Five 8 mm paint and air hoses run outside a painting arm and must be kept clear of its moving elbow. Something has to stand out from the upper arm and carry them.

- Seat: a flat Ø46 face on the arm, with an M10 thread 18 mm deep in its middle.
- The hoses form a bundle about 22 mm across, which runs square to the seat. One 4.8 mm cable tie holds it, 88 mm from the seat.
- The bundle needs guiding to at least 140 mm from the seat; beyond that it bends away and sways as the arm moves.
- Pull of the hoses: up to 30 N sideways at the tie.
- Nothing may chafe the hoses. Overspray and solvent wipes are normal.
- The air round the arm can hold explosive solvent vapour, so the part must not build up a static charge.
- Volume: 300 a year.

Hoses that sway against a part all day need a smooth, slippery surface with no paint to wear off. A round bar of conductive, carbon-filled black acetal gives that, and it shrugs off solvent wipes. Ordinary acetal won't do: it insulates, and hoses and wipes that rub it can charge it until it sparks. The conductive grade has a surface resistance under 1 GΩ, and the steel stud earths it to the arm, whose thread is kept free of paint. It is dearer and somewhat weaker, but the load on the bar is small. The bar is turned from rod, 42 mm across and 161 mm long, so it guides the bundle past the 140 mm asked for.

The free end is rounded to 18 mm radius, because that is where the hoses bend away and would rub on an edge. The tie simply goes round bar and bundle together, so no hook is needed. On a plain bar only friction would keep the tie in its place, and swaying hoses could work it along and off the free end, 73 mm away. So the tie lies in a groove, 6 mm wide and 1.5 mm deep, with its middle 88 mm from the seat. The groove's edges are rounded to 0.5 mm radius, because the hoses lie across them.

The other end has an M10 thread 28 mm deep for a bought stud, which screws into the arm. The long thread spreads the load in the soft plastic. At the seat 30 N × 88 mm gives 2.6 N m. That is about 50 MPa in the stud's core if the stud took it alone, and well under 1 MPa in the bar.

The model, in FreeCAD:

```python
"""Hose holder."""

import math
import FreeCAD as App
import Part
from FreeCAD import Vector

PITCH = 1.5  # ISO 261 coarse
DRILL_POINT = 140

# conductive black acetal, earthed through its stud
HOLDER_D, HOLDER_LENGTH = 42, 161
EDGE = 0.5
NOSE = 18
TIE_HEIGHT, TIE_GROOVE_WIDTH, TIE_GROOVE_DEPTH, TIE_GROOVE_EDGE = 88, 6, 1.5, 0.5  # the groove keeps the cable tie from creeping; its edges are rounded for the hoses
STUD_D, STUD_DEPTH = 10, 28  # depth is that of the full thread

r = HOLDER_D / 2

# Round piece with a broken edge at the foot and a rounded far end
foot = Part.makePolygon([
    Vector(r - NOSE, 0, HOLDER_LENGTH),
    Vector(0, 0, HOLDER_LENGTH),
    Vector(0, 0, 0),
    Vector(r - EDGE, 0, 0),
    Vector(r, 0, EDGE),
    Vector(r, 0, HOLDER_LENGTH - NOSE),
])
bend = NOSE * math.sqrt(0.5)
nose = Part.Arc(
    Vector(r, 0, HOLDER_LENGTH - NOSE),
    Vector(r - NOSE + bend, 0, HOLDER_LENGTH - NOSE + bend),
    Vector(r - NOSE, 0, HOLDER_LENGTH),
).toShape()
section = Part.Face(Part.Wire(foot.Edges + [nose]))
piece = section.revolve(Vector(0, 0, 0), Vector(0, 0, 1), 360)

# Tapped hole for the stud; threads are plain, at their major diameter
pilot_d = STUD_D - PITCH
pilot_depth = STUD_DEPTH + 2 * PITCH
point = pilot_d / 2 / math.tan(math.radians(DRILL_POINT / 2))
thread = Part.makeCylinder(STUD_D / 2, STUD_DEPTH)
pilot = Part.makeCylinder(pilot_d / 2, pilot_depth)
tip = Part.makeCone(pilot_d / 2, 0, point, Vector(0, 0, pilot_depth))
piece = piece.cut(thread.multiFuse([pilot, tip]).removeSplitter())

# groove for the cable tie
groove_base = Vector(0, 0, TIE_HEIGHT - TIE_GROOVE_WIDTH / 2)
ring = Part.makeCylinder(r + 1, TIE_GROOVE_WIDTH, groove_base).cut(
    Part.makeCylinder(r - TIE_GROOVE_DEPTH, TIE_GROOVE_WIDTH, groove_base)
)
piece = piece.cut(ring)
rims = [
    e for e in piece.Edges
    if isinstance(e.Curve, Part.Circle)
    and abs(e.Curve.Center.z - TIE_HEIGHT) < TIE_GROOVE_WIDTH
    and e.Curve.Radius > r - 0.1
]
piece = piece.makeFillet(TIE_GROOVE_EDGE, rims)

result = piece
Part.show(result)
```
